An air piston needs a soft stop at each end of its stroke. Both ends are alike, so the year's need is 20,000.

The part sits on a neck of the piston, 18.4 mm in diameter and 2.2 mm wide, between the piston's face and a lip of 19.4 mm. It must go on by hand, without tools or glue, and stay there. It strikes a flat aluminium ring face that runs from 20 to 26.2 mm in diameter. All this happens inside a 27.02 mm bore, which the part must never rub.

In normal work it holds up to 283 N, at the end of the outward stroke; with a failed regulator it holds 940 N. Design for a million strokes at 0 to 60 °C, in oil. There is little money for tooling.

A flat ring does the job, so it can be cut from 2 mm polyurethane strip on a steel-rule die, the cheapest tool for the quantity. Polyurethane stands up to oil and repeated blows better than most soft rubbers; its life here is to be tested.

The bore is 18.1 mm, which stretches 1.7% on the neck and grips it. Going over the lip takes 7% for a moment, easy by hand. At 2 mm thick the ring lies in the 2.2 mm neck with 0.2 mm to spare.

The outside is 25.5 mm. Once stretched on the neck, that leaves about 0.65 mm a side for the ring to bulge before it meets the bore. Contact runs from 20 to 25.5 mm, an area of 197 mm², so the pressure is 283 / 197 = 1.4 MPa in normal work and 4.8 MPa with the regulator failed.

Both faces are the same, so it fits either way round and at either end.

The model, in CadQuery:

```python
"""Bumper."""

import cadquery as cq

BUMPER_D, BUMPER_BORE, BUMPER_T = 25.5, 18.1, 2  # stretched on the piston's necks
outer = BUMPER_D
inner = BUMPER_BORE
length = BUMPER_T

result = (
    cq.Workplane("XY")
    .circle(outer / 2)
    .circle(inner / 2)
    .extrude(length)
)
```
